A folding propeller blade needs a pivot that stays free although its screw is fully tightened. The blade root is carbon, 5 mm thick with a 7 mm bore, and lies between two 0.5 mm PTFE washers of the same bore. An M4 screw passes through the pivot and clamps a strap above to a hub below. At full speed the blade pulls sideways on the pivot with 1.1 kN. The joint gets wet daily, and 720 pivots are needed a year.

The screw has to clamp something other than the blade, so a steel bush takes the clamping force between hub and strap. Root and washers add up to 6 mm; the bush is 6.15 mm long, which leaves 0.15 mm of play.

It is turned from 303 stainless bar, which suits the wet joint and cuts easily. The 4.2 mm bore passes the M4 screw. The outside is 6.75 mm, 0.25 mm smaller than the blade's bore, so the blade swings freely.

That leaves a wall of about 1.3 mm. The blade's pull spreads to 1,100 N / (6.75 × 5 mm) = 33 MPa on the carbon. A 0.3 mm chamfer at one end leads the washers and blade on. The second end is faced in another chucking, because the length sets the play.

The part in CadQuery (millimetres):

```python
"""Blade bush."""

import cadquery as cq

ROOT_T = 5
BUSH_D = 6.75
BUSH_BORE = 4.2
BUSH_EDGE = 0.3
WASHER_T = 0.5
BLADE_PLAY = 0.15

BLADE_GAP = ROOT_T + 2 * WASHER_T + BLADE_PLAY

r = BUSH_D / 2

result = (
    cq.Workplane("XY")
    .circle(r)
    .extrude(BLADE_GAP)
    .faces(">Z")
    .edges()
    .chamfer(BUSH_EDGE)
    .faces(">Z")
    .workplane(origin=(0, 0, BLADE_GAP))
    .hole(BUSH_BORE)
)
```
